- Shuts the round opening under a robot's base, so that dust cannot rise to the wiring inside.
- It is fitted from below, to the flat underside of the stand's top plate.
- Opening: 480 mm diameter. Round it are eight M6 threads, 15 mm deep, on a 510 circle, evenly spaced.
- A rubber ring, 2 mm thick, lies between.
- Room: the stand's rails leave 700 mm square.
- It carries nothing but itself. One fitter, kneeling, must be able to hold it up with one hand while starting a screw.
- Dusty hall, occasional wet cleaning of the floor.
- 150 a year.

A flat disc is enough, since nothing loads it and there is ample room.

Its diameter is 540 mm, which puts the screw circle in the middle of a 30 mm band round the opening. Each 6.6 mm hole then has 11.7 mm of metal and rubber on both sides, so the seal is not broken at the screws.

The sheet is 2 mm S235. It weighs 3.6 kg, light enough to hold up with one hand. The eight screws are 200 mm apart, and the soft ring fills what the sheet bows between them.

The disc and its holes are laser-cut in one pass, with no bends and no further machining. Black paint protects it from damp.

The part in build123d (millimetres):

```python
"""Floor cover."""

import math
from build123d import *

LEAD = 1  # lead-in of bored seats
PITCH = {4: 0.7, 5: 0.8, 6: 1, 8: 1.25, 10: 1.5, 12: 1.75, 16: 2, 20: 2.5}
CLEAR = {4: 4.5, 6: 6.6, 8: 9, 10: 11, 12: 13.5, 16: 17.5, 20: 22}


def polar(length, angle, start=(0, 0)):
    return (start[0] + length * math.cos(math.radians(angle)), start[1] + length * math.sin(math.radians(angle)))


def circle_of(d, count, first=0):
    return [polar(d / 2, first + 360 * k / count) for k in range(count)]


FLOOR_COVER_D, FLOOR_COVER_THICK, FLOOR_COVER_SPOTS = 540, 2, circle_of(510, 8)  # shuts the base from below


def outline(points, plane=Plane.XY, corner=0):
    """A closed polygon, drawn anticlockwise, with rounded corners."""
    area = sum(a[0] * b[1] - b[0] * a[1] for a, b in zip(points, [*points[1:], points[0]]))
    with BuildSketch(plane) as sketch:
        Polygon(*(points if area > 0 else points[::-1]), align=None)
        if corner:
            fillet(sketch.vertices(), corner)
    return sketch.sketch


def hole_section(holes):
    r, deep = holes.d / 2, -holes.depth
    if holes.kind == "tapped":  # the tap drill goes two pitches further
        core, floor = r - PITCH[holes.d] / 2, deep - 2 * PITCH[holes.d]
        side = [(r, 1), (r, deep), (core, deep), (core, floor)]
    elif holes.kind in ("bored", "countersunk"):
        lead = LEAD if holes.kind == "bored" else r
        side = [(r + lead, 0), (r, -lead), (r, deep)]
    else:
        side = [(r, 0), (r, deep)]
    return outline([(0, side[0][1]), *side, (0, side[-1][1] - 0.6 * r * (holes.kind == "pointed"))], Plane.XZ)


def drill(rows):
    """Cuts rows of holes into the part that is being built."""
    for holes in rows:
        tool = Solid.revolve(hole_section(holes).face(), 360, Axis.Z)
        add([holes.face.location * Pos(*spot) * tool for spot in holes.spots], mode=Mode.SUBTRACT)


def floor_cover_blank(opening=0):
    with BuildSketch() as sketch:
        Circle(FLOOR_COVER_D / 2)
        with Locations(*FLOOR_COVER_SPOTS):
            Circle(CLEAR[6] / 2, mode=Mode.SUBTRACT)
        if opening:
            Circle(opening / 2, mode=Mode.SUBTRACT)
    return sketch.sketch


blank = floor_cover_blank()
thick = FLOOR_COVER_THICK
holes = ()
edge = 0

with BuildPart() as part:
    extrude(blank, thick, dir=(0, 0, 1))
    if edge:
        chamfer([side for face in part.faces().filter_by(Plane.XY) for side in face.outer_wire().edges()], edge)
    drill(holes)

result = part.part
```
